- Street-side plate of a caged propeller on a rope-hung robot. It carries the motor and ties the cage to its two arms.
- Datum: propeller axis; x away from the robot, y up.
- Motor on the wall side: four M3 threads, 7 mm deep, on a 25 mm circle, for M3 x 8 screws.
- The propeller sweeps a radius of 152 mm.
- Arm clamps: M4 screws at x −155 and −135, y ±128 and ±162.
- Six posts to the other cage plate: M4 on a radius of 173 mm, at 0, ±45, ±90 and 180°.
- Speed controller: M3 at x −132 and −72, 174 mm below the axis. The same plate, turned half round in its own plane, serves the other side.
- Thrust 22 N, torque 0.6 N m, knocks of 200 N on the rim.
- Air must pass freely. Rain; 60 a year.

Air wants an open plate, and knocks want a strong one. I use 4 mm 7075-T6, whose yield strength is nearly twice that of 6061, and laser-cut it.

A 14 mm rim of 180 mm outer radius stays 14 mm clear of the blade tips. On the robot's side the outline becomes square and ends 185 mm from the axis, which gives the arm clamps solid corners. Four 14 mm spokes hold a hub of 25 mm radius. A quarter of the thrust on a 141 mm spoke makes 0.78 N m, or 21 MPa in its 14 x 4 section. Radii of 12 mm ease the inner corners.

The knocks ask far more. 200 N square to the plate at the far rim makes 40 N m at 20 mm on the robot's side of the axis. If the two 15.2 x 4 sections of the rim bore it alone, they would see 490 MPa, just under the 503 MPa at which 7075-T6 yields; 6061 would stay bent. Twist in the rim adds to this, while the level spoke and the other cage plate take a share that I haven't worked out. The margin may be thin, so the first cage is to be pushed there with 200 N before more are cut.

A recess of 34 mm, 1 mm deep, takes the motor screws' heads on the street side. They then reach 5 mm into the motor instead of 4. The controller's holes are repeated above the axis, so one plate fits both sides. The small holes are drilled, and the outer edges are deburred. Bare 7075 pits in the rain, so the plate is then anodised.

The model, in CadQuery:

```python
"""Outer cage."""

import math
import cadquery as cq

SIDES = (1, -1)  # right, left
HUB_Z = 1000
CLEAR = {3: 3.4, 4: 4.5, 5: 5.5, 6: 6.6, 8: 9, 10: 11}  # ISO 273 medium
HUB_X = 470
CAGE_R = 180
RIM_W = 14
OUTER_T = 4
CAGE_FLANGE = 185  # from the hub to the outer plate's straight edge
OUTER_SPOKE = 14
OUTER_HUB_R = 25
CAGE_POST_ANGLES = (-90, -45, 0, 45, 90, 180)
ARM_RISE = 145
CLAMP_X = 325
CLAMP_HOLES = (20, 34)
PROP_MOTOR_HOLES = 25
PROP_RECESS = (34, 1)
ESC_X = 368
ESC_HOLES = 60
ESC_Z = HUB_Z - CAGE_R + 6
CORNERS = [(a * math.sqrt(0.5), b * math.sqrt(0.5)) for a in SIDES for b in SIDES]  # four holes on a circle of radius 1
CAGE_POSTS = [((CAGE_R - RIM_W / 2) * math.cos(math.radians(a)), (CAGE_R - RIM_W / 2) * math.sin(math.radians(a))) for a in CAGE_POST_ANGLES]
CLAMP_SCREWS = [(CLAMP_X - HUB_X + a * CLAMP_HOLES[0] / 2, s * ARM_RISE + b * CLAMP_HOLES[1] / 2) for s in SIDES for a in SIDES for b in SIDES]
PROP_MOTOR_SCREWS = [(a * PROP_MOTOR_HOLES / 2, b * PROP_MOTOR_HOLES / 2) for a, b in CORNERS]
ESC_SCREWS = [(ESC_X - HUB_X + s * ESC_HOLES / 2, ESC_Z - HUB_Z) for s in SIDES]

spokes = (
    cq.Workplane("XY")
    .rect(2 * CAGE_R - RIM_W, OUTER_SPOKE)
    .extrude(OUTER_T)
    .union(cq.Workplane("XY").rect(OUTER_SPOKE, 2 * CAGE_R - RIM_W).extrude(OUTER_T))
    .union(cq.Workplane("XY").circle(OUTER_HUB_R).extrude(OUTER_T))
)

plate = (
    cq.Workplane("XY")
    .moveTo(0, CAGE_R)
    .lineTo(-CAGE_FLANGE, CAGE_R)
    .lineTo(-CAGE_FLANGE, -CAGE_R)
    .lineTo(0, -CAGE_R)
    .threePointArc((CAGE_R, 0), (0, CAGE_R))
    .close()
    .moveTo(0, 0)
    .circle(CAGE_R - RIM_W)
    .extrude(OUTER_T)
    .union(spokes)
)
plate = plate.edges("|Z").filter(lambda e: math.hypot(e.Center().x, e.Center().y) < CAGE_R - 1).fillet(12)
plate = plate.edges("|Z and <X").fillet(3)

for places, d in (
    (CAGE_POSTS, CLEAR[4]),
    (CLAMP_SCREWS, CLEAR[4]),
    (PROP_MOTOR_SCREWS, CLEAR[3]),
    ([(x, s * y) for x, y in ESC_SCREWS for s in SIDES], CLEAR[3]),
    ([(0, 0)], 10),
):
    plate = plate.faces(">Z").workplane(origin=(0, 0, 0)).pushPoints(places).hole(d)

recess_d, recess_depth = PROP_RECESS
result = plate.cut(cq.Workplane("XY").circle(recess_d / 2).extrude(recess_depth))
```
